A warehouse robot has mock car wheels at its corners. The front left one is parted by a cover seam; this is the half on the nose cover. Datum: the floor midway between the drive wheels; x forward, y left, z up.

- Nose cover's side: upright, from x = 238, y = 289 to the corner at x = 316, y = 274. Lower edge z = 53.
- The rear half ends at x = 237.5. Match its shape: centre x = 238, z = 101; radius 76 at y = 289, bevelled to 69.5 at y = 295.5, where it is flat. Below the centre its edge runs straight down.
- A round tongue of the rear half, 20 across, crosses the seam at x = 238, z = 96.
- A face sheet is bonded to the flat; it must be fully backed.
- A hub disc, 90 across and centred on the wheel, lies over the face sheets of both halves. It is screwed to the tongue and hides the cover screw, so it comes off before the nose does.
- A cover screw, head 7.6 across, goes in along y at x = 250, z = 139 and must stay within reach.
- The nose comes off for service. Knocks happen; 100 a year.

The wheel's face has to stay flat across the seam, but the cover behind it falls away by 15 mm toward the corner. The piece is therefore a wedge with half an arch on it. Its thickness changes everywhere, which suits a print: tough resin, with the supports on the back, then painted.

The back follows the cover's slant for bonding. A pad fills the slant out to y = 289, from x = 250 to the cover's corner at 316 and up to z = 176, 1 below the arch's top. On it the half arch rises 6.5 mm with a 45 degree bevel, as on the rear half. It is solid, so it backs the face sheet and takes knocks.

The seam edge lies at x = 238, which leaves 0.5. A round recess of 21 clears the tongue by 0.5 all round, so the nose can be pulled off without touching the rear half.

A 10 mm bore lets the screw's head and its driver through once the hub disc is off. The foot is cut level at z = 53.

The part in FreeCAD (millimetres):

```python
"""Left nose arch."""

import math

import FreeCAD as App
import Part
from FreeCAD import Vector

SILL_Z = 53
FLANK_Y = 289
FRONT_SEAM_X = 238
JAW = (316, 274)
MOCK_X, MOCK_Z = 238, 101
ARCH_R = 76
ARCH_RISE = 6.5
DISC_SCREW_DROP = 5
TONGUE_D = 20
WELL_BORE = 10
JAW_SCREW = (250, 139)

outer_y = FLANK_Y + ARCH_RISE
inner_y = outer_y - 30


def at(x, z):
    """A point on the outer face of the arch."""
    return Vector(x, outer_y, z)


# Half an arch in front of the seam, with a notch for the tongue
tongue_r = (TONGUE_D + 1) / 2
tongue_z = MOCK_Z - DISC_SCREW_DROP
diagonal = ARCH_R * math.sqrt(0.5)
outline = Part.Wire([
    Part.makeLine(at(FRONT_SEAM_X, SILL_Z), at(MOCK_X + ARCH_R, SILL_Z)),
    Part.makeLine(at(MOCK_X + ARCH_R, SILL_Z), at(MOCK_X + ARCH_R, MOCK_Z)),
    Part.Arc(
        at(MOCK_X + ARCH_R, MOCK_Z),
        at(MOCK_X + diagonal, MOCK_Z + diagonal),
        at(MOCK_X, MOCK_Z + ARCH_R),
    ).toShape(),
    Part.makeLine(at(FRONT_SEAM_X, MOCK_Z + ARCH_R), at(FRONT_SEAM_X, tongue_z + tongue_r)),
    Part.Arc(
        at(MOCK_X, tongue_z + tongue_r),
        at(MOCK_X + tongue_r, tongue_z),
        at(MOCK_X, tongue_z - tongue_r),
    ).toShape(),
    Part.makeLine(at(FRONT_SEAM_X, tongue_z - tongue_r), at(FRONT_SEAM_X, SILL_Z)),
])
arch = Part.Face(outline).extrude(Vector(0, inner_y - outer_y, 0))

# The outer rim: the arc and the upright side below it
rim = [
    e for e in arch.Edges
    if e.BoundBox.YMin > outer_y - 0.01
    and e.CenterOfMass.x > MOCK_X + TONGUE_D
    and e.CenterOfMass.z > SILL_Z + 1
]
arch = arch.makeChamfer(ARCH_RISE, rim)

# Fill the corner between the arch and the jaw
corner_x = MOCK_X + 12
arch = arch.fuse(Part.makeBox(
    JAW[0] - corner_x,
    FLANK_Y - inner_y,
    MOCK_Z + ARCH_R - 1 - SILL_Z,
    Vector(corner_x, inner_y, SILL_Z),
)).removeSplitter()

# Cut away what lies behind the side of the jaw
run, drop = JAW[0] - FRONT_SEAM_X, FLANK_Y - JAW[1]
behind = Part.Face(Part.makePolygon([
    Vector(FRONT_SEAM_X - run, FLANK_Y + drop, 0),
    Vector(FRONT_SEAM_X - run, JAW[1] - drop, 0),
    Vector(JAW[0] + run, JAW[1] - drop, 0),
    Vector(FRONT_SEAM_X - run, FLANK_Y + drop, 0),
])).extrude(Vector(0, 0, 2 * MOCK_Z))
arch = arch.cut(behind)

# Well of the jaw screw, under the hub disc
well = Part.makeCylinder(
    WELL_BORE / 2, 40, Vector(JAW_SCREW[0], inner_y, JAW_SCREW[1]), Vector(0, 1, 0)
)
arch = arch.cut(well)

result = arch.removeSplitter()
Part.show(result)
```
